Two of these bars carry the pivot shaft of a tractor track's arm, one at each end of the shaft. They are welded to a level steel plate clamped under the rear axle.

Use the axle's centre line and the plate's underside as datum. The plate runs from 120 mm ahead of the axle to 120 behind, and is 15 mm thick. The shaft's axis is 160 mm ahead of the axle and 63 above the plate's underside. The shaft butts against the bar and is held by an M20 screw from the other side, on a lock washer 30.7 mm across. The track's pull loads the bar at the shaft with up to 19 kN, fore and aft. At the arm's upper stop the shaft can also pull it upward with 33 kN. We need 4,000 a year, for outdoor use in mud.

The shaft is ahead of the plate and above it, so the bar runs under the plate and turns up in front of it. Under the plate it has the full 240 mm to weld to, which spreads the load.

The weakest section is at the plate's front edge, so the leg under the plate is 80 mm deep, while the upright is 64 mm wide. A leg of 12 × 64 mm, or 8,192 mm³, would have its middle 95 mm below the shaft. There 19 kN would make 220 MPa in bending and 25 in direct pull, and the stop's 33 kN, 40 mm ahead, 161 MPa. S355 would carry either, but both at once would make 406 MPa, 51 past its yield point of 355. At 12 × 80 mm, or 12,800 mm³, the middle is 103 mm below the shaft, and the same three are 153, 20 and 103 MPa. The two loads together make 276 MPa, 79 below the yield point, and that case must still be tested. The inside corner has a 6 mm radius, and the lower front corner is rounded off at 64 mm.

The hole is 21 mm for the M20 screw, and the steel round it seats the lock washer fully. The shape is flat, so it is laser cut without tooling. It is welded against a gauge as long as the shaft, then painted with the bracket.

The part in OpenSCAD (millimetres):

```openscad
// Side bar.

$fn = 192;

REAR_WRAP = 538;
BELT_Z = 52;
PLATE_T = 15;
PLATE_X = 120;
PLATE_DROP = 72;
BAR_T = 12;
M20_HOLE = 21;
// the shaft's axis from the axle's, along and down, and the upright's width
PIVOT_X = -160;
PIVOT_DROP = 24;
BAR_H = 64;
LEG_H = 80; // depth under the plate; 64 would yield under both loads at once
AXLE_Z = BELT_Z + REAR_WRAP;
PLATE_Z = AXLE_Z - PLATE_DROP - PLATE_T; // underside
PIVOT_Z = AXLE_Z - PIVOT_DROP;

front = PIVOT_X - BAR_H / 2;
back = PIVOT_X + BAR_H / 2;
pivot = PIVOT_Z - PLATE_Z;
top = pivot + BAR_H / 2;

top_r = 25;
inner_r = 6;

// quarter or other arc about c, from angle a to angle b
function arc(c, r, a, b, n = $fn / 4) =
    [for (i = [0:n]) let (t = a + (b - a) * i / n) c + r * [cos(t), sin(t)]];

module bar() {
    rotate([90, 0, 0])
        linear_extrude(BAR_T, center = true)
            difference() {
                polygon(concat(
                    [[PLATE_X, -LEG_H], [PLATE_X, 0]],
                    arc([back + inner_r, inner_r], inner_r, 270, 180),
                    arc([back - top_r, top - top_r], top_r, 0, 90),
                    arc([front + top_r, top - top_r], top_r, 90, 180),
                    arc([front + BAR_H, BAR_H - LEG_H], BAR_H, 180, 270)
                ));
                translate([PIVOT_X, pivot])
                    circle(d = M20_HOLE);
            }
}

bar();
```
